Where the drive stub enters a tank of SF6 at up to 1.2 bar, this removable housing carries the stub's two bearings and all the seals, and sits in a metal sleeve with a Ø36 mm bore, 50 mm deep, and four M4 holes on a Ø56 circle, at 45° to the vertical, in its front face, the datum. The stub's journal is Ø19.96; it turns in two flanged bushes, 20 x 23 x 16.5 with 1.5 mm flanges, and its inner collar bears on the rear bush's flange 49.5 mm behind the datum. Sealing is by two O-rings 20 x 3 on the journal and one 32 x 2.5 in the bore, a Ø6 earthing spring must reach the sleeve's face 28 mm above the axis, the recess in front is Ø68, and 600 are built a year.

Bearings and seals must share one axis, so I turn the whole housing from 6061 aluminium: a Ø35.96 spigot, 48 mm long, behind a Ø66 flange 6 mm thick. With the rear bush's 1.5 mm flange, the collar's face falls at 49.5 mm.

The bushes press into Ø23 seats at the two ends, as far apart as the housing allows, to steady the stub. Between them, two Ø25 grooves squeeze the journal's O-rings by (3 − 2.52) / 3 = 16%, low enough to turn easily. The outer ring doesn't move and gets 20% in a Ø32 groove. Ramps beside the bush seats lead the O-rings in.

Warm gas pushes the spigot out with about 120 N, little for four M4 screws through 4.5 mm holes. A 6.6 mm hole lets the earthing spring through.

The model, in OpenSCAD:

```openscad
/* Seal cartridge. The back of its flange is z = 0; z runs into the tank, and y is up. */

$fn = 96;
eps = 0.01;

RUN_PLAY = 0.04;
BUSH_D = 23;  // ISO 3547
BUSH_L = 16.5;
BUSH_FLANGE_T = 1.5;
BUSH_CHAMFER = 1.7;
BUSH_SEAT_L = BUSH_L - BUSH_FLANGE_T + 0.5;
CARTRIDGE_D = 36;
CARTRIDGE_L = 48;
CARTRIDGE_LAND_D = 20.3;
CARTRIDGE_FLANGE_D = 66;
CARTRIDGE_FLANGE_T = 6;
CARTRIDGE_SCREWS = 4;
CARTRIDGE_PCD = 56;
SHAFT_SEALS_AT = [16, 26];
SHAFT_GROOVE = [25, 4];
STATIC_SEAL_AT = 38;
STATIC_GROOVE = [32, 3.4];
BOND_SPRING_D = 6;
CLEAR = [[4, 4.5], [6, 6.6], [8, 9]];

BOND_SPRING_AT = [0, CARTRIDGE_PCD / 2, 0];

r = (CARTRIDGE_D - RUN_PLAY) / 2;
flange = CARTRIDGE_FLANGE_D / 2;
seat = BUSH_D / 2;
land = CARTRIDGE_LAND_D / 2;
face = -CARTRIDGE_FLANGE_T;
lead = BUSH_CHAMFER;
ramp = 2 * (seat - land);  // leads the O-rings in

module ring(bore, outside, length) {
    difference() {
        cylinder(d = outside, h = length);
        translate([0, 0, -eps])
            cylinder(d = bore, h = length + 2 * eps);
    }
}

// A hole through the flange.
module flange_hole(d) {
    translate([0, 0, face - eps])
        cylinder(d = d, h = CARTRIDGE_FLANGE_T + 2 * eps);
}

difference() {
    // The section of the round piece, as [radius, z].
    rotate_extrude()
        polygon([
            [seat + lead, face],
            [flange, face],
            [flange, 0],
            [r, 0],
            [r, CARTRIDGE_L - 2],
            [r - 1, CARTRIDGE_L],
            [seat + lead, CARTRIDGE_L],
            [seat, CARTRIDGE_L - lead],
            [seat, CARTRIDGE_L - BUSH_SEAT_L],
            [land, CARTRIDGE_L - BUSH_SEAT_L - ramp / 2],
            [land, face + BUSH_SEAT_L + ramp],
            [seat, face + BUSH_SEAT_L],
            [seat, face + lead]
        ]);

    for (z = SHAFT_SEALS_AT)
        translate([0, 0, z])
            cylinder(d = SHAFT_GROOVE[0], h = SHAFT_GROOVE[1], center = true);

    translate([0, 0, STATIC_SEAL_AT - STATIC_GROOVE[1] / 2])
        ring(STATIC_GROOVE[0], CARTRIDGE_D, STATIC_GROOVE[1]);

    for (i = [0 : CARTRIDGE_SCREWS - 1])
        rotate([0, 0, (i + 0.5) * 360 / CARTRIDGE_SCREWS])
            translate([CARTRIDGE_PCD / 2, 0, 0])
                flange_hole(lookup(4, CLEAR));

    translate(BOND_SPRING_AT)
        flange_hole(lookup(BOND_SPRING_D, CLEAR));
}
```
